- A seated cat figure that rides on a round toy vacuum, 65 mm across. The customer pushes it on by hand, without tools, and it must face the right way.
- It sits on an egg-shaped plug, 4.5 mm high. Datum: seat plane, x from chest to back, y toward the cat's far side.
- Plug at the seat: an arc of radius 3.2 at x −7.7 and one of 5.8 at x 2.8, y 0.5, joined by tangents. At its top: 3.15 at x −7.7 and 5.5 at x 2.2, y 0.5.
- Two crush ribs stand 0.25 mm proud of the plug's flanks near its top.
- It ships beside the drum in a space of 55 x 80 x 30 mm.
- No more than about 15 g. It must survive the post and an 850 mm fall; it may come off if it goes back on.
- 50,000 a year.

The figure is about 51 mm high, 33 long and 20 thick, which fits its space in the carton. PVC moulded in orange needs no body paint and takes knocks on the ears better than a brittle plastic. The tail lies against the body and over the paws, so nothing thin stands free to snap in the post.

Two mould halves part along the cat's outline. A core from below hollows it to 46 mm above the seat. That saves roughly 5 cm³, or about 6 g, and avoids a thick body that would cool slowly and sink. The core leans 10° to follow the body from the rump up to the head, and the hollow narrows all the way along it.

The first 4.5 mm of the hollow also narrows straight upward, because the customer pushes the cat straight down. It leaves 0.1 mm a side round the plug, so only the two ribs grip, by 0.15 mm each.

The model, in CadQuery:

```python
"""Cat."""

import math
import cadquery as cq


def sin(degrees):
    return math.sin(math.radians(degrees))


def cos(degrees):
    return math.cos(math.radians(degrees))


def tan(degrees):
    return math.tan(math.radians(degrees))


CAT_TRUNK = [  # z, chest side x, back side x, depth in front, depth behind
    (0, -15.9, 12.2, 4.6, 6.8), (1.6, -16.3, 13, 4.6, 7), (3.4, -15.6, 12.6, 4.6, 7.2), (5.4, -15.1, 11.4, 4.6, 7.2),
    (8, -15, 11.2, 4.6, 7.3), (12, -15.8, 11.1, 4.8, 7.5), (17, -17.2, 10.6, 5.4, 7.8), (21, -18.2, 9.9, 6.3, 8),
    (25, -18.7, 8.9, 7, 8), (28, -18.7, 7.7, 7.2, 7.8), (31, -18.7, 5.7, 6.8, 7.2), (33, -18.8, 3.6, 6.2, 6.6),
    (34.7, -18.9, 0.9, 5.5, 6.1), (36, -19, -2, 5, 5.7), (37.2, -19, -4.7, 4.8, 5.4), (38.2, -19.1, -6.1, 4.7, 5.2),
    (39.6, -19.2, -6.6, 4.7, 5), (42, -19.3, -6.6, 4.6, 4.6), (44, -19.4, -6.6, 4.2, 4), (46.5, -19.6, -6.4, 3.2, 3),
    (48.5, -19.9, -6.2, 2.4, 2.2), (50.2, -20, -6.2, 1.8, 1.4), (51.2, -19.9, -6.3, 1.4, 1)]
CAT_CROWN = [(0, 48.4), (0.2, 48.4), (0.36, 48.5), (0.55, 49.7), (0.74, 50.8), (0.88, 51.1), (0.96, 50.8), (1, 50.2)]  # share of the half width, z
FACE_X, BROW_Z = -13, 44
EYE_OFF, EYE_Z, EAR_OFF, EAR_Z, NOSE_Z = 2.6, 42.4, 5.2, 48.5, 39.7
FRONT_MASSES = [  # x, z, half width, half height, lean, depth of its middle, bulge, blend
    (-12.3, 27, 6.2, 8, 0, 1.6, 5.9, 2),  # chest
    (-3, 28.8, 9, 4, -28, 4.6, 2.5, 1.8),  # shoulder
    (-1.2, 14, 6.4, 8.5, -4, 6.6, 2.9, 0.5),  # thigh
    (3.4, 11.5, 7.4, 12, 0, 2.6, 6, 2),  # hip
    (-14.4, 1.3, 1.9, 2.1, 0, 1.4, 2.4, 0.4),  # far fore paw
    (-11.4, 1.2, 2.7, 2, 0, 4.8, 2.3, 0.4),  # near fore paw
    (-6.3, 0.9, 2.9, 1.5, -8, 6.9, 1.9, 0.3),  # hind paw
    (FACE_X, 42.8, 6.3, 5.6, 0, 1, 5.5, 1),  # skull
    (FACE_X, 40.6, 4.6, 2.8, 0, 4, 2.7, 0.9),  # cheeks
    (FACE_X, 41.6, 1.2, 3.2, 0, 6.3, 1.1, 0.8),  # bridge of the nose
    (FACE_X, 38.2, 1.7, 1, 0, 5.8, 1.4, 0.5),  # chin
    *[(FACE_X + side, 39.1, 1.7, 1.3, 25 * side, 6.2, 1.3, 0.7) for side in (-1, 1)]]  # whisker pads
BACK_MASSES = [
    (-11, 26, 6, 8, 0, 1.6, 5.2, 2),  # shoulder
    (-1.4, 13.5, 6.6, 8.9, -4, 7.6, 3.2, 0.8),  # thigh
    (3, 11, 7.8, 12, 0, 3, 6.8, 2),  # hip
    (-6, 1, 3.6, 1.8, 0, 7, 2, 0.5),  # hind paw
    (FACE_X, 42.8, 6.3, 5.6, 0, 0.8, 5.2, 1.5)]  # skull
NEAR_LEG = [(1, -11, 2, 3.7), (7, -10.7, 2, 3.7), (14, -10.9, 2.3, 4), (21, -11, 3.3, 3.6), (27, -10, 4, 2.6)]  # z, x, radius, depth
FAR_LEG = [(1, -13.6, 2, 0.6), (7, -13.2, 1.9, 0.8), (14, -14, 2.3, 1.2), (21, -15.2, 2.9, 1.2), (27, -15, 3, 0.8)]
TAIL = [(-10.6, 5, 1.7, 5.2), (-7, 4.1, 1.8, 6.3), (-2.5, 2.7, 2, 7.1), (2.5, 2.1, 2.1, 7.4), (7, 2.1, 2.2, 6.2), (10, 2.1, 2.2, 4), (13, 2.1, 2.2, 0)]  # x, z, radius, depth
TAIL_ROOT = [(0, 2.4, 2.4, 5.4), (4, 2.2, 2.4, 7), (7, 2.1, 2.3, 6.6), (10, 2.1, 2.2, 4.4), (13, 2.1, 2.2, 0)]
FRONT_HOLLOWS = [  # x, z, half width, half height, lean, how deep
    *[(FACE_X + side * EYE_OFF, EYE_Z + 0.3, 2.2, 1.7, 10 * side, 0.45) for side in (-1, 1)],  # eye sockets
    *[(FACE_X + side * EAR_OFF, EAR_Z, 1.3, 2.1, -18 * side, 1.5) for side in (-1, 1)],  # ears
    (-13.7, 13, 0.8, 9.5, 7, 0.7),  # between the fore legs
    (FACE_X, 38.7, 0.4, 0.8, 0, 0.25),  # cleft of the lip
    *[(FACE_X + side * 0.9, 38.1, 1.3, 0.4, 12 * side, 0.3) for side in (-1, 1)],  # mouth
    *[(x, 0.6, 0.5, 1.7, 0, 0.5) for x in (-14.8, -12.4, -10.9, -7.8, -6.3)]]  # toes
CAT_WAIST = [(0, 0.55), (8, 0.5), (16, 0.3), (24, 0.1), (32, 0)]  # z, how much the trunk thins toward the fore legs
CAT_STEPS = [(0, 0.35), (7, 0.4), (10, 0.8), (20, 0.6), (25, 0.7), (31, 0.6), (35, 0.3), (BROW_Z, 0.3)]  # z, step between sections
EYE_W, EYE_H, EYE_SLANT, EYE_DEEP, EYEBALL_R, EYEBALL_OFF = 3.1, 1.4, 6, 0.5, 3.6, 1.5
NOSE_W, NOSE_H, NOSE_PROUD = 1.8, 1.3, 0.2
CORE_LEAN = 10  # the core draws down and toward the tail
CAT_CORE = [  # z; x and radius at the chest; x, y and radius at the back; x before the lean
    (0, -7.7, 3.3, 2.8, 0.5, 5.9), (4.5, -6.9, 3.25, 3, 0.5, 5.6), (22, -6.8, 3, 3, 0.5, 5.3), (29, -6.8, 2.9, 2.4, 0.3, 4.4), (34, -6.7, 2.8, -0.2, 0.1, 3.3),
    (38, -6.6, 2.7, -4.2, 0, 2.9), (44, -6.4, 2.6, -5, 0, 2.7), (46, -6, 1.3, -4.8, 0, 1.4)]


def hollow_outline(row):
    """A section of the cat's hollow: an arc at the chest, one at the back and their tangents."""
    z, x0, r0, x1, y1, r1 = row
    chest, back = (x0 - z * tan(CORE_LEAN), 0), (x1 - z * tan(CORE_LEAN), y1)
    way, flank = math.degrees(math.atan2(y1, x1 - x0)), math.degrees(math.acos((r0 - r1) / math.dist(chest, back)))

    def rump(angle):
        return back[0] + r1 * cos(angle), back[1] + r1 * sin(angle)

    def breast(angle):
        return chest[0] + r0 * cos(angle), chest[1] + r0 * sin(angle)

    return (
        cq.Workplane("XY", origin=(0, 0, z))
        .moveTo(*rump(way - flank))
        .threePointArc(rump(way), rump(way + flank))
        .lineTo(*breast(way + flank))
        .threePointArc(breast(way + 180), breast(way - flank))
        .close()
        .val()
    )


def along(rows, at):
    """The sizes at one place of a smooth curve through rows; the first column is the place."""
    at = min(max(at, rows[0][0]), rows[-1][0])
    k = min(sum(r[0] <= at for r in rows), len(rows) - 1)
    before, a, b, after = rows[max(k - 2, 0)], rows[k - 1], rows[k], rows[min(k + 1, len(rows) - 1)]
    h = b[0] - a[0]
    t = (at - a[0]) / h
    return [(1 + 2 * t) * (1 - t) ** 2 * a[i] + t * t * (3 - 2 * t) * b[i]
            + t * (1 - t) * h * ((1 - t) * (b[i] - before[i]) / (b[0] - before[0]) - t * (after[i] - a[i]) / (after[0] - a[0]))
            for i in range(1, len(a))]


def blend(a, b, radius):
    """The greater of two depths, with the crease between them filled."""
    return max(a, b) + max(radius - abs(a - b), 0) ** 2 / (4 * radius)


def dome(out):
    """Height of a unit dome at that distance from its middle; its flank runs on at 20 degrees of draft."""
    return math.sqrt(1 - out * out) if out < cos(20) else (1 - out * cos(20)) / sin(20)


def oval(x, z, x0, z0, wide, high, lean):
    x, z = x - x0, z - z0
    return math.hypot((x * cos(lean) + z * sin(lean)) / wide, (z * cos(lean) - x * sin(lean)) / high)


def limb(rows, run, across):
    """Depth of a round leg or tail, with round ends."""
    middle, radius, depth = along(rows, run)
    past = max(rows[0][0] - run, run - rows[-1][0], 0)
    return depth + radius * dome(math.hypot(across - middle, past) / radius)


def cat_depth(x, z, across, below_crown, front):
    """How far the skin stands from the parting plane; across runs from -1 at the chest to 1 at the back."""
    width = math.sqrt(max(1 - across * across, 0))
    depth = along(CAT_TRUNK, z)[2 if front else 3] * width * (1 + along(CAT_WAIST, z)[0] * across ** 3)
    for *place, middle, bulge, radius in FRONT_MASSES if front else BACK_MASSES:
        depth = blend(depth, middle + bulge * dome(oval(x, z, *place)), radius)
    depth = blend(depth, limb(FAR_LEG, z, x), 0.4)
    depth = blend(depth, limb(TAIL if front else TAIL_ROOT, x, z), 0.4)
    if front:
        depth = blend(depth, limb(NEAR_LEG, z, x), along([(12, 0.4), (20, 0.6), (25, 1.5)], z)[0])
        for *place, deep in FRONT_HOLLOWS:
            depth -= deep * max(1 - oval(x, z, *place) ** 2, 0) ** 2
    for room in (18 * width, 3 * math.sqrt(below_crown) + below_crown ** 2 / 4):  # all forms round off into the outline
        depth = depth * room / (depth ** 4 + room ** 4 + 1e-12) ** 0.25
    return depth


def pole_curve(poles):
    """A cubic B-spline with these poles and evenly spaced knots, drawn through its points at the knots."""
    p = [cq.Vector(*pole) for pole in poles]
    inner = p[2:-2]
    points = [
        p[0],
        p[1] * (1 / 4) + p[2] * (7 / 12) + p[3] * (1 / 6),
        *[(a + b * 4 + c) * (1 / 6) for a, b, c in zip(inner, inner[1:], inner[2:])],
        p[-2] * (1 / 4) + p[-3] * (7 / 12) + p[-4] * (1 / 6),
        p[-1],
    ]
    return cq.Edge.makeSpline(
        points,
        tangents=[(p[1] - p[0]) * 3, (p[-1] - p[-2]) * 3],
        parameters=[float(k) for k in range(len(points))],
        scale=False,
    )


def cat_section(z, rise, count=72):
    """The poles of one section, front and back. Above the brow it bends up into the ears, by the share rise."""
    sides = ([], [])
    for k in range(count + 1):
        across = -cos(180 * k / count)
        crown = along(CAT_CROWN, abs(across))[0]
        height = z + rise * (crown - z)
        left, right = along(CAT_TRUNK, height)[:2]
        x = (left + right + across * (right - left)) / 2
        for points, way in zip(sides, (-1, 1)):
            points.append((x, way * cat_depth(x, height, across, crown - height, way < 0), height))
    return sides


def cat_skin():
    """The figure as one solid, lofted from its seat to the tips of its ears."""
    levels = [0]
    while levels[-1] < BROW_Z - 0.3:
        levels.append(levels[-1] + along(CAT_STEPS, levels[-1])[0])
    sections = [cat_section(z, 0) for z in levels] + [cat_section(levels[-1], sin(a)) for a in range(4, 90, 4)]
    wires = [cq.Wire.assembleEdges([pole_curve(front), pole_curve(back[::-1])]) for front, back in sections]
    sides = [face for face in cq.Solid.makeLoft(wires).Faces() if face.geomType() != "PLANE"]
    front, back = sections[-1]
    ridge = cq.Face.makeRuledSurface(pole_curve(front), pole_curve(back))
    shell = cq.Shell.makeShell([*sides, cq.Face.makeFromWires(wires[0]), ridge])
    return cq.Solid.makeSolid(shell).fix()


def face_depth(off, z):
    """Depth of the face at that distance from its middle line."""
    left, right = along(CAT_TRUNK, z)[:2]
    return cat_depth(FACE_X + off, z, (2 * (FACE_X + off) - left - right) / (right - left), CAT_CROWN[0][1] - z, True)


def cat_core():
    """The hollow: it narrows all the way up along the core's lean, and its mouth straight upward too."""
    return cq.Workplane(obj=cq.Solid.makeLoft([hollow_outline(row) for row in CAT_CORE], True))


def cat_nose():
    """The nose: a rounded triangle that widens into the face."""
    y = -face_depth(0, NOSE_Z) - NOSE_PROUD
    corners = [(-NOSE_W / 2, NOSE_H / 2), (0, -NOSE_H / 2), (NOSE_W / 2, NOSE_H / 2)]
    triangle = cq.Wire.makePolygon([cq.Vector(FACE_X + x, y, NOSE_Z + z) for x, z in corners], close=True)
    tip = triangle.fillet2D(NOSE_H / 6, triangle.Vertices())
    root = tip.offset2D(NOSE_H * tan(20), "intersection")[0].translate(cq.Vector(0, NOSE_H, 0))
    return cq.Workplane(obj=cq.Solid.makeLoft([tip, root], True))


def cat_figure():
    """The skin with its eyes and nose."""
    eyeball_depth = face_depth(EYE_OFF, EYE_Z) - EYE_DEEP - math.sqrt(EYEBALL_R ** 2 - (EYE_OFF - EYEBALL_OFF) ** 2)
    lids = (
        cq.Sketch()
        .arc((-EYE_W / 2, 0), (0, 0.4 * EYE_H), (EYE_W / 2, 0))
        .arc((EYE_W / 2, 0), (0, -0.6 * EYE_H), (-EYE_W / 2, 0))
        .assemble()
        .vertices()
        .fillet(EYE_H / 6)
    )
    figure = cq.Workplane(obj=cat_skin())
    for side in (-1, 1):
        eyeball = cq.Workplane(
            "XY", origin=(FACE_X + side * EYEBALL_OFF, -eyeball_depth, EYE_Z - EYE_H / 2)
        ).sphere(EYEBALL_R)
        eye = (  # the lids, opened down to the eyeball
            cq.Workplane("XZ", origin=(FACE_X + side * EYE_OFF, -eyeball_depth - 1, EYE_Z))
            .transformed(rotate=(0, 0, side * EYE_SLANT))
            .placeSketch(lids)
            .extrude(2 * EYEBALL_R)
            .cut(eyeball)
        )
        figure = figure.cut(eye)
    return figure.union(cat_nose())


result = cat_figure().cut(cat_core())
```
